The hose socket from a server's outlet pushes onto this tip of a self-closing plug. Depths are from the tip, which stands 35 mm beyond the plug body's collar.

- UQD04 socket: seals on 11.07 mm outside. Its balls pass a 15.37 mm ridge about 20 mm deep and drop into a 12.17 mm groove from 22.5 to 26 mm.
- Body: M13 x 0.75 male spigot, 5.2 mm long, with a 12 x 1 mm O-ring on a 12 mm neck at its root; collar 15.2 mm across.
- Valve member: 7.15 mm head with an O-ring of 1.5 mm cord, 2.1 mm deep when shut. Behind it a 45° cone widens to an 8.15 mm rim, 5.4 mm deep. It moves in by 10 mm, and the ring must leave its bore after about 2 mm.
- Flow 1 l/min at up to 1.2 m/s; proof 18 bar; 250 N sideways at the tip.
- Assembled with a spanner.
- 5,000 a year.

The socket fixes the outside and the valve fixes the mouth, so the wall between them is the real choice. A 7.25 mm mouth bore runs 4.3 mm deep. A shallow lead-in follows, to ease the O-ring back in, then a 45° seat for the valve's rim.

The chamber behind is 9.4 mm across. Round the 8.15 mm rim that leaves 17 mm², or 0.97 m/s at 1 l/min. The wall under the socket's seal is then 0.8 mm. A 250 N pull gives 250 x 17.2 / 64 = 67 MPa where this thin length meets the ridge, which 316 bears easily.

At the back, the bore opens for the body's thread, with a short plain bore beyond it. A 13.6 mm recess squeezes the O-ring by 20%. A 16 mm hexagon with turned-down corners takes the spanner, and a cone leads from it down to the latch groove.

The nose is turned from 316 bar, with the flats milled.

The part in CadQuery (millimetres):

```python
"""Return nose. Z rises from the plug body's collar, at 0, to the tip, at 35."""

from math import radians, tan
import cadquery as cq

EDGE = 0.3
GLAND_L, GLAND_DEPTH = 1.4, 0.8
LEAD_H = 0.25
LEAD_ANGLE = 15
NOSE_Z = 11.5
NOSE_THREAD = 13
NOSE_PITCH = 0.75
SPIGOT_NECK = 12
UQD04 = 11.07, 7.25, 10.4, 9.4, 35, (17.2, 1.5, 1.6, 3.5)  # return, with UQD04's ridge 20 and groove 23.6 behind the tip
RIDGE_H = 2.15
NOSE_AF, NOSE_CORNERS, NOSE_BEVEL = 16, 18, 0.5
NOSE_THREAD_L, NOSE_CORE_L = 5.7, 6.8
LIFT = 10
SEALED = 2.2
POPPET_Z = 27.3
RING_SETBACK = 1.7


def slope(angle):
    return tan(radians(angle))


def disc(d, z, bevel):
    return [(d, z - bevel), (d - 2 * bevel, z)]


def lead_in(d, z, bevel):
    return [(d - 2 * bevel, z), (d, z + bevel)]


def ring_lead(bore, z, side=1):
    """The shallow cone at the end of a seal's bore."""
    return [(bore, z), (bore + 2 * LEAD_H, z + side * LEAD_L)]


def seat(d, bore, z, side=1):
    """A point on the 45 degree cone that follows it."""
    return d, z + side * (LEAD_L + (d - bore) / 2 - LEAD_H)


def poppet_face(size):
    _, _, stroke, _, length, _ = size
    return NOSE_Z + length - stroke + LIFT - POPPET_Z


def nose_land(size):
    d, *_, length, (land, *_) = size
    foot = length - land
    return [(d + 2 * RIDGE_H, foot - RIDGE_H), (d, foot), (d, length - 2 * EDGE), (d - 2 * LEAD_H, length)]


def nose_latch(size):
    (ridge, crest), (_, width, depth, floor) = nose_land(size)[0], size[5]
    root, front = ridge - 2 * depth, crest - width - depth
    return [*disc(NOSE_CORNERS, front - floor, (NOSE_CORNERS - root) / 2), *lead_in(ridge, front, depth)]


def nose_bore(size):
    _, mouth, _, chamber, *_ = size
    z = POPPET_Z - NOSE_Z + poppet_face(size) - RING_SETBACK - SEALED
    step = [(chamber, NOSE_CORE_L), (NOSE_CORE, NOSE_CORE_L)] if chamber < NOSE_CORE else []
    return [*ring_lead(mouth, z, -1), seat(chamber, mouth, z, -1), *step]


LEAD_L, NOSE_CORE, NOSE_GLAND_D = LEAD_H / slope(LEAD_ANGLE), NOSE_THREAD - NOSE_PITCH, SPIGOT_NECK + 2 * GLAND_DEPTH
NOSE_BACK = [(NOSE_AF - EDGE, 0), (NOSE_CORNERS, NOSE_BEVEL)]
NOSE_GLAND = [(NOSE_GLAND_D, GLAND_L), (NOSE_GLAND_D, EDGE), (NOSE_GLAND_D + EDGE, 0)]


def turned(*outline):
    """A turned piece from its half section."""
    points = [(d / 2, z) for d, z in outline]
    return cq.Workplane("XZ").polyline(points).close().revolve(360, (0, 0, 0), (0, 1, 0))


size = UQD04

latch, mouth, length = nose_latch(size), size[1], size[4]
nose = turned(*NOSE_BACK, *latch, *nose_land(size), (mouth + 2 * EDGE, length), (mouth, length - EDGE), *nose_bore(size),
              (NOSE_CORE, NOSE_THREAD_L), (NOSE_THREAD, NOSE_THREAD_L), (NOSE_THREAD, GLAND_L), *NOSE_GLAND)
flats = (
    cq.Workplane("XY")
    .transformed(rotate=(0, 0, 30))
    .circle(NOSE_CORNERS)
    .polygon(6, NOSE_AF, circumscribed=True)
    .extrude(latch[1][1])
)

result = nose.cut(flats)
```
